On a robot's forearm we need a carrier for the air distributor. Datum: the forearm's axis, 198 mm ahead of the elbow; y left, z up.

The elbow housing offers a flat face on each side, at y ±76, with M6 threads at z -33 and z 1. Its round barrel between them rises to z 70.

Three G1/2 pipe tees stand in a row, at y 0 and ±46. Each is drawn down by a hexagon plug or bush from below. A vacuum switch under one of them hangs 38 mm below the carrier, and its lead needs room to bend. Allow 3 kg for tees, valve, ejectors and hose ends, shaken at up to 3 g. Splash water is normal. We build 1,500 robots a year.

Two side faces and a row of tees over the barrel ask for a U. A flat strip, 35 x 6 mm, is bent once at each corner and drilled in a jig, which needs no casting or weld. Aluminium stands the splash water unpainted. 6061-T4 takes bends better than T6, but at 6 mm thickness it needs about 18 mm inside radius, and 9 mm is likely to crack it. An 18 mm bend would begin at y 58, over the outer hexagons, which are 27 mm wide and reach y 59.5. So the metal is 5754-H111, cut in strips from 6 mm plate, which takes a 9 mm bend.

The legs lie on the housing's faces, 152 mm apart inside. The cross-piece's underside is at z 159, so 89 mm remain above the barrel: 38 for the switch, the rest for its lead and a spanner.

Shaken sideways, each leg takes about 45 N at 164 mm above its upper screw. The screw hole leaves 28 mm of the width there, which gives 7,400 / 168 = 44 MPa, against a yield of about 80 MPa for 5754-H111. The tee holes are 21.5 mm, just over the thread, and the screw holes 7 mm.

CAD program (CadQuery, mm):

```python
"""Hose bracket. The origin lies on the elbow's axis, x forward, y left, z up; the brief's datum is at x 198, z 135."""

import cadquery as cq

BRACKET_X, BRACKET_HALF, BRACKET_TOP, BRACKET_BAR = 198, 76, 300, (35, 6)
BRACKET_SCREWS = [(BRACKET_X, 102), (BRACKET_X, 136)]
TEE_Y = 46
TEE_HOLE = 21.5
TEES = [(BRACKET_X, y) for y in (TEE_Y, 0, -TEE_Y)]

BRACKET_FOOT, BRACKET_BEND = 88, 9  # the inside radius suits 5754-H111; 6061-T4 would need 18

wide, thick = BRACKET_BAR
height = BRACKET_TOP - BRACKET_FOOT
foot = cq.Workplane("XY", origin=(BRACKET_X, 0, BRACKET_FOOT))

inside = (
    foot.box(wide, 2 * BRACKET_HALF, height - thick, centered=(True, True, False))
    .edges("|X and >Z")
    .fillet(BRACKET_BEND)
)
screws = cq.Workplane("XZ").pushPoints(BRACKET_SCREWS).circle(7 / 2).extrude(2 * BRACKET_HALF, both=True)
tees = cq.Workplane("XY").workplane(offset=BRACKET_TOP - thick).pushPoints(TEES).circle(TEE_HOLE / 2).extrude(thick)

bracket = (
    foot.box(wide, 2 * (BRACKET_HALF + thick), height, centered=(True, True, False))
    .edges("|X and >Z")
    .fillet(BRACKET_BEND + thick)
    .cut(inside)
    .cut(screws)
    .cut(tees)
)

result = bracket
```
